A sealed PVC float pipe, 75 mm outside, must stay round under 0.9 MPa of water pressure, but over its full length it would buckle at about that figure. A stiffener goes inside it, pushed in about 200 mm from one end through a 68.6 mm bore until it meets a 45° shoulder down to 67.8 mm; it leaves 236 mm of free pipe on one side and 189 mm on the other, the wall there is 3.2 mm, and four are needed a year.

The stiffener only works if it acts as one with the pipe wall, so it is PVC too and can be solvent cemented. It is turned to 68.4 mm. The 0.2 mm of play lets it slide dry along the long bore; cement smeared on beforehand would grab on the way. Thin cement is run in afterwards, round its rear 0.5 mm chamfer; the front one seats on the shoulder.

Its section is 12 mm wide and 6.2 mm deep, with a 56 mm bore. Joined to the strip of pipe beside it, that makes about 1,260 mm⁴. The ring then holds 3EI / (R³L) = 3 x 3,000 x 1,260 / (33.8³ x 225) = 1.3 MPa. Loose in the pipe it would add only about 0.3 MPa, so the cement matters more than extra depth.

The open middle saves weight in a part whose job is to float.

The model, in build123d:

```python
"""Float rib. Keeps the pipe round at depth. It slides dry to its shoulder, and thin cement is run in round its chamfer."""

from build123d import *

EDGE = 0.5  # lead-in chamfers
RIB_SEAT = 68.6
RIB_PLAY = 0.2
RIB_T = 12
RIB_BORE = 56


def half_section(points):
    """The sketch that a turned piece is revolved from; points are (diameter, z)."""
    with BuildSketch(Plane.XZ, mode=Mode.PRIVATE) as section:
        Polygon(*[(d / 2, z) for d, z in points], align=None)
    return section.sketch


def pipe_outside(d, length, edge=EDGE):
    return [(d - 2 * edge, 0), (d, edge), (d, length - edge), (d - 2 * edge, length)]


def pipe_mouth(bore):
    return [(bore + 2 * EDGE, 0), (bore, EDGE)]


def seated_pipe(d, length, seat, far=None):
    """far is the bore of the other end, if that differs."""
    return pipe_outside(d, length) + [(a, length - z) for a, z in far or seat] + seat[::-1]


d = RIB_SEAT - RIB_PLAY
bore = RIB_BORE
length = RIB_T

with BuildPart() as pipe:
    revolve(half_section(seated_pipe(d, length, pipe_mouth(bore))), Axis.Z)

result = pipe.part
```
